The connector plate at the back of a robot's base has to close airtight. Inside is clean air at up to 0.4 bar; outside, workshop air with traces of glue solvent.

The steel plate is 4 mm thick. Where it lies on the milled frame of the iron base, it measures 188 × 160 mm with 10 mm corner radii. The opening within the frame is 156 × 128 mm with 8 mm radii. Eight M6 screws pull the plate on: from the centre, they stand at 86 mm to each side and 72 mm up and down, at the corners and mid-sides. Design what seals the joint. The plate comes off whenever the backup battery is changed, so the seal must survive that and come away clean. 300 a year.

Liquid sealant would have to be scraped off at each battery change, so I use a loose flat gasket, cut from NBR sheet. It needs no mould.

It fills the whole overlap of plate and frame, a band 16 mm wide. The screws run down the middle of the band, and their 6.6 mm holes leave 4.7 mm of rubber on each side, but only 3.9 mm toward the rounded outer corners. The screws also keep the gasket from shifting.

The sheet is 1 mm thick and is squeezed to 0.8 mm. That 20 % takes up small waves in the plate between screws. Pressure load is small: 0.04 MPa on 156 × 128 mm is 800 N, or 100 N per screw, so clamping stays well above it.

Only the thin outer edge meets solvent. NBR swells in some solvents, so a soak test with the actual glue is still needed.

CAD program (CadQuery, mm):

```python
"""Entry gasket."""

import cadquery as cq

GASKET = 1
CLEARANCE = {3: 3.4, 4: 4.5, 5: 5.5, 6: 6.6, 8: 9, 16: 18}

ENTRY_SCREWS = [(x, y) for x in (-86, 0, 86) for y in (-72, 0, 72) if x or y]
thickness = GASKET

opening = cq.Workplane("XY").rect(156, 128).extrude(thickness).edges("|Z").fillet(8)

result = (
    cq.Workplane("XY")
    .rect(188, 160)
    .extrude(thickness)
    .edges("|Z")
    .fillet(10)
    .cut(opening)
    .cut(cq.Workplane("XY").pushPoints(ENTRY_SCREWS).circle(CLEARANCE[6] / 2).extrude(thickness))
)
```
